- Permanently closes the outer end of a drilled cross passage in a dispenser's valve block, which is PTFE.
- The hole is 5 mm across and runs in from the block's round side, which is 45 mm across, 6 mm off its axis. Measured from the hole's floor, the block's surface is 14.3 mm away at the nearest edge.
- At the floor the hole steps down to the 3.5 mm passage, which must stay open.
- The block slides into a close housing, so nothing may stand proud.
- Pressure up to 2 bar from inside, when a user pushes against a shut valve.
- Wetted by water, ethanol and acids; steam at 121 °C, again and again.
- 5,000 a year.

At 2 bar the pressure on the full 5 mm end is 0.2 MPa × 19.6 mm² = 3.9 N. That is little enough for a plain press fit, with no thread or adhesive for the acid to attack.

I make the plug of PTFE, like the block. Both then swell alike in steam, and the fit doesn't open through unequal expansion. It is turned from rod and parted off, with no second operation.

- **Diameter:** 5.1 mm, a squeeze of 0.1 mm.
- **Lead-in:** the first millimetre tapers from 4.6 mm, so the plug enters straight and doesn't shave the hole. This end lands on the step round the 3.5 mm passage and leaves it open.
- **Length:** 14 mm. It grips over 13 mm and ends 0.3 mm under the surface at the nearest edge.

PTFE creeps, so the fit must be pressure-tested after repeated steaming.

The part in FreeCAD (millimetres):

```python
"""Blanking plug."""

import FreeCAD as App
import Part
from FreeCAD import Vector

PRESS = 0.1
BLANK_D = 5
BLANK_L = 14

BLANK = [(BLANK_D / 2 - 0.2, 0), ((BLANK_D + PRESS) / 2, 1), ((BLANK_D + PRESS) / 2, BLANK_L)]

corners = [(0, 0), *BLANK, (0, BLANK_L), (0, 0)]
profile = Part.Face(Part.makePolygon([Vector(u, 0, v) for u, v in corners]))

result = profile.revolve(Vector(0, 0, 0), Vector(0, 0, 1), 360)
Part.show(result)
```
